- Last pinion of a servo's gear train; it drives the output wheel and carries the wheel that turns it.
- Runs on a fixed, hardened 2 mm pin. Datum: pin axis and the pinion's lower end, z up.
- Output wheel: 32 teeth, module 0.5, 20°, shift -0.45, 10.5 mm away, z = -0.05 to 3.95.
- The carried wheel is 2.2 mm thick, lies from z = 4.25 to 6.45 and is 14.3 mm across; it must turn with the pinion.
- End limits: another pinion at z = -0.05, a bush at z = 6.75. A 10.4 mm cup turns 9 mm away.
- Loads at stall: 306 N at the output teeth, 121 N at the carried wheel, both pushing the same way on the pin.
- Grease; hardened bores can be finished only from 3 mm up.
- Quantity: 50,000 a year.

Module 0.5 at 10.5 mm centres gives 10 teeth. So few would be undercut, so they are shifted by +0.45. The root circle is then 4.2 mm, which leaves 1.1 mm of steel round the bore.

The output teeth end 0.3 mm below the carried wheel. A hob can't run out in that space, so pinion and wheel are separate. The pinion is hobbed along its full 6.65 mm, and its upper teeth are turned down to 5.2 mm. They fit a star-shaped hole in the wheel, which seats on the shoulder at z = 4.25.

With 306 N on a 3.95 mm face the teeth need 16MnCr5, case hardened. The bore is reamed to 2.03 mm before hardening, since it can't be finished afterwards. The 0.03 mm leaves room for distortion and for the wheel's press. The price is about 0.3° of play at the output.

The part in CadQuery (millimetres):

```python
"""Third pinion."""

import math
import cadquery as cq


class Gear:
    """An involute spur gear with a tooth on +x."""

    def __init__(self, module, teeth, shift, tip_d, pressure_angle=20, backlash=0.01):
        self.module = module
        self.teeth = teeth
        self.shift = shift
        self.tip_d = tip_d
        self.pressure_angle = pressure_angle
        self.backlash = backlash

    @property
    def pitch_d(self):
        return self.module * self.teeth

    @property
    def root_d(self):
        return self.module * (self.teeth - 2.5 + 2 * self.shift)

    @property
    def base_d(self):
        return self.pitch_d * math.cos(math.radians(self.pressure_angle))

    def flank(self, d, tooth, side):
        """The point at diameter d on one side (1 or -1) of a tooth."""
        alpha, roll = math.radians(self.pressure_angle), math.acos(min(1, self.base_d / d))
        thick = self.module * (math.pi / 2 + 2 * self.shift * math.tan(alpha)) - self.backlash
        half = thick / self.pitch_d + math.tan(alpha) - alpha - math.tan(roll) + roll
        return polar(d / 2, 360 * tooth / self.teeth + side * math.degrees(half))


class Cluster:
    """A compound gear: the pinion's teeth, turned down to a stub, are pressed into a star hole in the wheel."""

    def __init__(self, pinion, pinion_z, shoulder_z, stub_d, bore):
        self.pinion = pinion
        self.pinion_z = pinion_z  # both ends, stub included
        self.shoulder_z = shoulder_z  # where the wheel seats on the full teeth
        self.stub_d = stub_d
        self.bore = bore  # runs on its pin


def polar(r, angle):
    return r * math.cos(math.radians(angle)), r * math.sin(math.radians(angle))


PINION_BORE = 2.03  # a running fit on the 2 mm pins, with room for hardening and the wheel's press
THIRD = Cluster(Gear(0.5, 10, 0.45, 6.4), (29.05, 35.7), 33.3, 5.2, PINION_BORE)
BREAK = 0.15


def toothed(gear):
    """The outline of a gear."""
    start = gear.base_d
    steps = [start + (gear.tip_d - start) * f for f in (0, 0.15, 0.4, 0.7, 1)]
    outline = cq.Workplane("XY").moveTo(*gear.flank(gear.root_d, 0, -1))
    for k in range(gear.teeth):
        rising = [gear.flank(d, k, -1) for d in steps]
        falling = [gear.flank(d, k, 1) for d in reversed(steps)]
        outline = (
            outline.lineTo(*rising[0])
            .spline(rising[1:], includeCurrent=True)
            .threePointArc(polar(gear.tip_d / 2, 360 * k / gear.teeth), falling[0])
            .spline(falling[1:], includeCurrent=True)
            .lineTo(*gear.flank(gear.root_d, k, 1))
            .threePointArc(polar(gear.root_d / 2, 360 * (k + 0.5) / gear.teeth), gear.flank(gear.root_d, k + 1, -1))
        )
    return outline.close()


cluster = THIRD

low, high = cluster.pinion_z
shoulder = cluster.shoulder_z - low
stub, out = cluster.stub_d / 2, cluster.pinion.tip_d
end, lead_in = high - low, high - low - BREAK

turned = (
    cq.Workplane("XZ")
    .polyline([(stub - BREAK, end), (stub, lead_in), (stub, shoulder), (out, shoulder), (out, end)])
    .close()
    .revolve(360, (0, 0, 0), (0, 1, 0))
)
pinion = (
    toothed(cluster.pinion)
    .moveTo(0, 0)
    .circle(cluster.bore / 2)
    .extrude(high - low)
    .cut(turned)
)

result = pinion
```
